- Hinge pin between a pressure gauge's moving tube end and the link that drives its pointer. It is also what the overload stop catches.
- Heights are from the flat face of the tube's brass end piece.
- End piece: M2 hole, tapped 4.5 mm deep, countersunk to 2.4 mm.
- Link: 0.6 mm thick brass, 3.00 mm eye, 5 mm outside the eye. It must swing freely with no more than 0.05 mm of play across the pin.
- Stop: a fixed brass finger between heights 2.0 and 3.0 mm. At 111% of full scale its edge stands 2.2 mm from the pin's axis and must be met there.
- The dial's back is at 5.4 mm.
- In a surge to 130% of scale, the stop holds back about 0.6 mm of tube travel through this part.
- Fitted and removed from the front with a screwdriver.
- Runs dry, -60 to +60 °C. We need 50,000 a year.

Three jobs stack up along one axis: thread, pivot and stop.

The pivot is 2.95 mm in diameter, which gives the 3.00 mm eye its 0.05 mm of play. It is 1.0 mm long for a 0.6 mm link. The screw therefore tightens on its own shoulder and leaves the link 0.4 mm of end play, where a plain screw would clamp it.

The head is 4.4 mm across, so its flank meets the finger 2.2 mm from the axis. It also overlaps the eye by 0.7 mm all round and keeps the link on. It is 2.4 mm tall, from height 1.0 to 3.4 mm, because the finger lies between 2.0 and 3.0 mm. That still leaves 2 mm to the dial.

The M2 shank is 3.5 mm long and ends short of the 4.5 mm of tapped depth. A 0.5 mm slot takes the screwdriver.

At this volume I cold head it in C260 brass, which is ductile enough to upset, and roll the thread. Turning would cut away about half of a 4.4 mm bar.

The model, in build123d:

```python
"""Link screw."""

from build123d import *

END_PLAY = 0.2
LINK_T = 0.6
LINK_HOLE = 3
LINK_PLAY = 0.05
RIVET_HEAD_D = 4.4
LINK_SCREW_D = 2
LINK_SCREW_L = 3.5
LINK_SCREW_HEAD = 2.4
SLOT_W = 0.5
SLOT_DEPTH = 0.7
BREAK = 0.2
UP = (Align.CENTER, Align.CENTER, Align.MIN)
LINK_PIVOT = (LINK_HOLE - LINK_PLAY, LINK_T + 2 * END_PLAY)
LINK_SCREW_STEPS = -LINK_SCREW_L, [(LINK_SCREW_D, LINK_SCREW_L), LINK_PIVOT, (RIVET_HEAD_D, LINK_SCREW_HEAD)]


def stepped(z, steps):
    """A round piece along z."""
    with BuildPart() as part:
        for d, length in steps:
            with Locations((0, 0, z)):
                Cylinder(d / 2, length, align=UP)
            z += length
    return part.part


def end_edges(part):
    faces = part.faces().sort_by(Axis.Z)
    return [faces[0].outer_wire().edge(), faces[-1].outer_wire().edge()]


with BuildPart() as part:
    add(stepped(*LINK_SCREW_STEPS))
    fillet(end_edges(part)[1], BREAK)
    with Locations(part.faces().sort_by(Axis.Z)[-1].center()):
        Box(RIVET_HEAD_D, SLOT_W, 2 * SLOT_DEPTH, mode=Mode.SUBTRACT)

result = part.part
```
